The lifting deck of a mobile robot rests on a welded aluminium frame, and this member ties the front ends of its two side beams together. The sides are 30 mm high, and their inner faces stand 280 mm apart. All tops lie in one plane, the datum, on which a 3 mm deck plate rests. Two bars, 12 mm wide and 15 high, butt against this member's front face, 48 mm either side of its middle and from 5 to 20 mm below the datum. They reach forward to a mast base, where a person may lean with 200 N, 53 mm ahead of that face. With the deck down, a cover lies 54.5 mm below the datum, and fingers need 25 mm over it. One per robot, 300 a year.

Leaning on the mast base both bends and twists this member, so a closed section is right. I take 20 x 20 x 2 mm box in 6063, which welds to the aluminium sides, and saw it square to 280 mm.

Each bar brings 100 N, 92 mm from the nearer end. That is 9.2 N m, or 12 MPa. The twist, 200 N × 63 mm to the tube's middle = 12.6 N m, is shared by both ends and adds about 5 MPa of shear. Both are low even for aluminium softened by welding.

The height is settled by fingers. At 20 mm the underside stays 34.5 mm above the cover; a 30 mm box like the sides would leave 24.5, just under the limit. The bars' full height also lands on the tube's front face, so they can be welded along both sides and the top. There are no holes.

CAD program (build123d, mm):

```python
"""Frame end. Along z from one end, about the tube's middle: its top, the brief's datum, is at y = 10, and its front face at x = -10."""

from build123d import *

COLUMN_Y = 160
SIDE_W = 40
CROSS = 20
CROSS_WALL = 2
CROSS_L = 2 * COLUMN_Y - SIDE_W
w = CROSS
h = CROSS
wall = CROSS_WALL
r = 0
length = CROSS_L

with BuildPart() as stock:
    with BuildSketch():
        for inset, mode in ((0, Mode.ADD), (wall, Mode.SUBTRACT)):
            if r > inset:
                RectangleRounded(w - 2 * inset, h - 2 * inset, r - inset, mode=mode)
            else:
                Rectangle(w - 2 * inset, h - 2 * inset, mode=mode)
    extrude(amount=length)

result = stock.part
```
